A pipette sheds its tip when a steel rod drives this part 8 mm down the fixed cone that holds the tip, with up to 25 N, and lifts it back. On the cone's axis, with heights from the handle's foot, the tip's rim (7.4 mm, with a 5.2 mm mouth) sits at −89 mm and comes loose after 0.6 mm; the cone is 5.5 mm across at −84, 6.9 at −33, 10.8 at −11, 13.9 from −7 to +1 and 14.3 up to a 17 mm flange at +9; the handle's recess, 10.5 mm deep, has a 9.1 mm radius on the axis and 8.3 mm centred 5.6 mm forward; and the 2.5 mm rod ends at +6.7, 11 mm forward, in a head 3.6 mm across and 1 mm thick. It must pull off by hand and bear 121 °C steam and ethanol; 50,000 are needed yearly.

The push arrives 11 mm off the axis, yet the tip must leave straight. A long tube round the cone keeps the side force small: 25 × 11 / 90 = 3 N at each end.

The lower end, 5.9 mm inside and 7.4 mm outside, clears the cone by 0.2 mm and bears on the tip's rim. It rests 5 mm above the rim, which leaves 3 mm of push. The top reaches 8.2 mm into the handle, so its edge is still 0.2 mm above the foot after 8 mm of travel.

A lug in front carries a post for the rod's end: 25 N / 4.5 mm² = 5.6 MPa. Two arms hold the rod's head with beads ramped both ways, so the sleeve snaps on and pulls off. Each bends 0.5 mm, at 1.5 × 1.6 × 0.5 / 7.3² = 2.3% strain, and is unbent at rest.

PP takes that bending, steam and ethanol. It is injection moulded over one tapered core, with a slide between the arms.

The part in FreeCAD (millimetres):

```python
"""Ejector sleeve."""

import math

import FreeCAD as App
import Part
from FreeCAD import Vector

DRAFT = 0.6
FLOOR = 10.5
SLEEVE_END, SLEEVE_TOP, FORK_LOW, FORK_W = -84, 8.2, 1, 2.4
SLEEVE = [(3.7, SLEEVE_END, 0.75), (4.75, -30, 1), (8.1, -18, 1.2), (8.65, -5, 1.2), (8.75, FORK_LOW, 1.23), (8.65, SLEEVE_TOP, 1.05)]
LUG = [(-11, 7.6, 2.6, 5.5), (-7.5, 8.1, 3.4, 5.5), (-5, 8.35, 5.2, 5.5), (-3, 8.45, 7.3, 5.5), (-1.8, 8.45, 8, 5.5)]  # height, back radius, x and radius of the front arc
EJECTOR_D = 2.5
EJECTOR_LOW = 6.7
BARB_D = 3.6
BARB_L = 1
ROD_FOOT = (11, 0)


def line(start, end):
    return Part.LineSegment(start, end).toShape()


def arc(start, middle, end):
    return Part.Arc(start, middle, end).toShape()


def oval(h, back_r, x, front_r):
    """A circle at the origin and one at x, with their tangents, at height h."""
    a = math.acos((back_r - front_r) / x)
    back_x, back_y = back_r * math.cos(a), back_r * math.sin(a)
    front_x, front_y = x + front_r * math.cos(a), front_r * math.sin(a)
    back, back_low = Vector(back_x, back_y, h), Vector(back_x, -back_y, h)
    front, front_low = Vector(front_x, front_y, h), Vector(front_x, -front_y, h)
    return Part.Wire([
        arc(back, Vector(-back_r, 0, h), back_low),
        line(back_low, front_low),
        arc(front_low, Vector(x + front_r, 0, h), front),
        line(front, back),
    ])


def sector(h, inner, outer, start, end):
    def at(r, angle):
        return Vector(r * math.cos(math.radians(angle)), r * math.sin(math.radians(angle)), h)

    middle = (start + end) / 2
    return Part.Wire([
        arc(at(inner, start), at(inner, middle), at(inner, end)),
        line(at(inner, end), at(outer, end)),
        arc(at(outer, end), at(outer, middle), at(outer, start)),
        line(at(outer, start), at(inner, start)),
    ])


def sleeve_body(share):
    """The sleeve's round outside (0), inside (1), or a face between them."""
    radius = 40
    points = [Vector(0, 0, SLEEVE_END), *[Vector(r - share * wall, 0, h) for r, h, wall in SLEEVE], Vector(0, 0, SLEEVE_TOP)]
    edges, last = [], points[0]
    for before, corner, after in zip(points, points[1:], points[2:]):
        if SLEEVE_END + 1 < corner.z < 0:
            # Round the corner
            u, v = (before - corner).normalize(), (after - corner).normalize()
            half = u.getAngle(v) / 2
            reach = radius / math.tan(half)
            start, end = corner + u * reach, corner + v * reach
            middle = corner + (u + v).normalize() * (radius / math.sin(half) - radius)
            edges += [line(last, start), arc(start, middle, end)]
            last = end
        else:
            edges.append(line(last, corner))
            last = corner
    edges += [line(last, points[-1]), line(points[-1], points[0])]
    return Part.Face(Part.Wire(edges)).revolve(Vector(0, 0, 0), Vector(0, 0, 1), 360)


def fork():
    """A post for the ejector rod's lower head, between two spring arms; their beads are ramped both ways, so the sleeve pulls off by hand."""
    r, tip, over = BARB_D / 2 + 0.1, EJECTOR_D / 2 + 0.05, EJECTOR_LOW + BARB_L
    arm = [(r, FORK_LOW), (r + 1.6, FORK_LOW), (r + 1.4, over + 2), (r + 0.3, over + 2), (tip, over + 0.75), (tip, over + 0.55), (r, over - 0.05)]
    post = [(-1, FORK_LOW), (1, FORK_LOW), (1, EJECTOR_LOW), (-1, EJECTOR_LOW)]
    x, y = ROD_FOOT

    # The drafted sides across x
    ends = []
    for h, inset in ((FORK_LOW, 0), (FORK_LOW + FLOOR, FLOOR * math.tan(math.radians(DRAFT)))):
        a, b = FORK_W / 2 - inset, 5 - inset
        corners = [Vector(x + i * a, y + j * b, h) for i, j in ((-1, -1), (1, -1), (1, 1), (-1, 1))]
        ends.append(Part.makePolygon(corners + corners[:1]))
    drafted = Part.makeLoft(ends, True, True)

    parts = []
    for outline in (arm, [(-py, pz) for py, pz in arm], post):
        corners = [Vector(x - FORK_W, py, pz) for py, pz in outline]
        face = Part.Face(Part.makePolygon(corners + corners[:1]))
        parts.append(face.extrude(Vector(2 * FORK_W, 0, 0)).common(drafted))
    return parts


def lug_pocket():
    # Cores the lug behind the fork
    return Part.makeLoft([sector(h, 8.8 + a, 9.75 - a, 10 * a - 25, 25 - 10 * a) for h, a in ((FORK_LOW, 0), (-3.5, 0.05))], True)


lug = Part.makeLoft([oval(*row) for row in LUG], True, False, False, 8)
lug_top, back_r, front_x, front_r = LUG[-1]
flare = (FORK_LOW - lug_top) * math.tan(math.radians(1))
lug_head = Part.makeLoft([oval(*LUG[-1]), oval(FORK_LOW, back_r + flare, front_x, front_r + flare)], True, True)

sleeve = sleeve_body(0).fuse(lug).fuse(lug_head).removeSplitter()
sleeve = sleeve.cut(sleeve_body(1)).cut(lug_pocket())
sleeve = sleeve.multiFuse(fork()).removeSplitter()

result = sleeve
Part.show(result)
```
